- Needed: 480 a year, four to each racing quadcopter, set at 90 degrees round its centre. Each carries one 40 g motor with propeller.
- Datum: frame centre, x outward. The motor's axis is at x = 95 mm.
- The motor takes two opposite M3 screws, 16 to 19 mm apart at any angle. Its shaft clip needs a 7 mm opening.
- The root is clamped between two flat plates by M3 screws at x = 14.14 and 22.63 mm. The lower plate supports it from x = 9 to 32 mm, the upper one out to x = 26 mm.
- The arm must slide out along x once its screws are removed, with the other three in place.
- Thrust is 15 N upward, with less than 1 mm of movement. A knock of 100 N upward at the motor must leave no bend.
- It is handled by pupils and lands in wet grass. It must not splinter, and should be as light as that allows.

The 100 N knock decides the section. At the outer screw hole it gives 100 × 72.4 = 7,240 N mm on 5.2 mm of remaining width. In 5 mm plate that is about 350 MPa, so the arm is routed from 7075-T6, which yields near 500 MPa and bends instead of splintering.

The shank tapers from 9 to 6 mm as the moment falls. A channel in the underside, 4 mm wide and 3.5 mm deep, leaves a 1.5 mm web and side walls that thin from 2.1 to about 1.2 mm. It starts at x = 29 mm, so the metal round both screws stays solid. A 6.5 mm pocket lightens the root. Sag at 15 N is about 0.5 mm.

The root is a right-angled point with 0.1 mm of play on each flank, so four share the centre and any one pulls straight out.

The motor sits on a lens-shaped pad, 30 x 13 mm, with two slots and an 8 mm hole. Two screws need no wider pad.

CAD program (FreeCAD, mm):

```python
"""Arm."""

import math
import FreeCAD as App
import Part
from FreeCAD import Vector

M3_CLEAR = 3.2
STACK_PITCH = 20  # 20 x 20 M3 flight controller standard
POST_PITCH = 32
MOTOR_R = 95
ARM_T = 5
ARM_ROOT_W, ARM_TIP_W = 9, 6  # at the frame's centre and at the motor
ARM_EDGE = 0.3  # chamfer for hands and wires
ROOT_PLAY = 0.1  # on each flank of the pointed root
ROOT_TIP_R = 1
PAD_ANGLE = -45
PAD_W, PAD_ARC_R, PAD_TIP_R = 13, 24, 2.5
PAD_NOOK_R, PAD_BLEND_R = 1.5, 28
SHAFT_CLEAR = 8
MOTOR_SCREWS = (16, 19)  # 16 x 16 and 16 x 19 M3 motor bases, two opposite screws
POCKET_DEPTH, POCKET_FLOOR_R = 3.5, 0.5
CHANNEL_W, CHANNEL_FROM, CHANNEL_TO = 4, 29, 89
ROOT_POCKET_D, ROOT_POCKET_X = 6.5, 6.5
ARM_HOLES = [(pitch / math.sqrt(2), 0) for pitch in (STACK_PITCH, POST_PITCH)]

MOTOR = Vector(MOTOR_R, 0, 0)
PAD_ALONG = Vector(math.cos(math.radians(PAD_ANGLE)), math.sin(math.radians(PAD_ANGLE)), 0)
PAD_ACROSS = Vector(-PAD_ALONG.y, PAD_ALONG.x, 0)


def face_edges(part):
    """The edges of a flat piece's lower and upper face."""
    faces = sorted(part.Faces, key=lambda f: f.CenterOfMass.z)
    return faces[0].Edges + faces[-1].Edges


def line(start, end):
    return Part.LineSegment(start, end).toShape()


def toward(centre, point, distance):
    return centre + (point - centre).normalize() * distance


def arc(centre, start, end):
    """The shorter arc around centre."""
    middle = toward(centre, (start + end) * 0.5, (start - centre).Length)
    return Part.Arc(start, middle, end).toShape()


def flank_fillet(shoulder, side, pad_centre, radius):
    """Centre of the fillet between a flank of the shank and the pad's arc, and its end on the flank."""
    along = (Vector(MOTOR_R, side * ARM_TIP_W / 2, 0) - shoulder).normalize()
    outward = Vector(-along.y, along.x, 0) * side
    to_pad = pad_centre - shoulder
    back = math.sqrt((PAD_ARC_R + radius) ** 2 - (to_pad.dot(outward) - radius) ** 2)
    end = shoulder + along * (to_pad.dot(along) - back)
    return end + outward * radius, end


def arm_outline():
    """A tapered shank with a right-angled point at the root, and a lens-shaped motor pad."""
    # the pad's arc on the root's side, the arc on the far side, and the rounded tips
    offset = PAD_ARC_R - PAD_W / 2
    near = MOTOR + PAD_ACROSS * offset
    far = MOTOR - PAD_ACROSS * offset
    reach = math.sqrt((PAD_ARC_R - PAD_TIP_R) ** 2 - offset ** 2)
    upper_tip = MOTOR - PAD_ALONG * reach
    lower_tip = MOTOR + PAD_ALONG * reach
    upper_near, upper_far = [toward(c, upper_tip, PAD_ARC_R) for c in (near, far)]
    lower_near, lower_far = [toward(c, lower_tip, PAD_ARC_R) for c in (near, far)]

    point = ROOT_PLAY * math.sqrt(2)
    upper_shoulder = Vector(point + ARM_ROOT_W / 2, ARM_ROOT_W / 2, 0)
    lower_shoulder = Vector(point + ARM_ROOT_W / 2, -ARM_ROOT_W / 2, 0)
    root = Vector(point + ROOT_TIP_R * math.sqrt(2), 0, 0)
    half = ROOT_TIP_R / math.sqrt(2)
    upper_root = Vector(point + half, half, 0)
    lower_root = Vector(point + half, -half, 0)

    nook, nook_start = flank_fillet(upper_shoulder, 1, near, PAD_NOOK_R)
    nook_end = toward(near, nook, PAD_ARC_R)
    blend, blend_end = flank_fillet(lower_shoulder, -1, near, PAD_BLEND_R)
    blend_start = toward(near, blend, PAD_ARC_R)

    return Part.Face(Part.Wire([
        line(upper_root, upper_shoulder),
        line(upper_shoulder, nook_start),
        arc(nook, nook_start, nook_end),
        arc(near, nook_end, upper_near),
        arc(upper_tip, upper_near, upper_far),
        arc(far, upper_far, lower_far),
        arc(lower_tip, lower_far, lower_near),
        arc(near, lower_near, blend_start),
        arc(blend, blend_start, blend_end),
        line(blend_end, lower_shoulder),
        line(lower_shoulder, lower_root),
        arc(root, lower_root, upper_root),
    ]))


def slot(start, end, width):
    """A slot between the centres of its round ends."""
    along = (end - start).normalize() * (width / 2)
    across = Vector(-along.y, along.x, 0)
    return Part.Face(Part.Wire([
        line(start + across, end + across),
        Part.Arc(end + across, end + along, end - across).toShape(),
        line(end - across, start - across),
        Part.Arc(start - across, start - along, start + across).toShape(),
    ]))


def motor_slots():
    close, wide = MOTOR_SCREWS
    return [
        slot(MOTOR + PAD_ALONG * (side * close / 2), MOTOR + PAD_ALONG * (side * wide / 2), M3_CLEAR)
        for side in (1, -1)
    ]


def arm_pockets():
    """A channel along the shank, whose walls thin toward the motor, and a round pocket in the root."""
    channel = slot(
        Vector(CHANNEL_FROM + CHANNEL_W / 2, 0, 0),
        Vector(CHANNEL_TO - CHANNEL_W / 2, 0, 0),
        CHANNEL_W,
    )
    return [
        channel.extrude(Vector(0, 0, POCKET_DEPTH)),
        Part.makeCylinder(ROOT_POCKET_D / 2, POCKET_DEPTH, Vector(ROOT_POCKET_X, 0, 0)),
    ]


arm = arm_outline().extrude(Vector(0, 0, ARM_T))
holes = [face.extrude(Vector(0, 0, ARM_T)) for face in motor_slots()]
holes.append(Part.makeCylinder(SHAFT_CLEAR / 2, ARM_T, MOTOR))
for x, y in ARM_HOLES:
    holes.append(Part.makeCylinder(M3_CLEAR / 2, ARM_T, Vector(x, y, 0)))
for hole in holes:
    arm = arm.cut(hole)
arm = arm.makeChamfer(ARM_EDGE, face_edges(arm))
for pocket in arm_pockets():
    arm = arm.cut(pocket)
floor_edges = [e for e in arm.Edges if abs(e.CenterOfMass.z - POCKET_DEPTH) < 1e-4]
arm = arm.makeFillet(POCKET_FLOOR_R, floor_edges)

result = arm
Part.show(result)
```
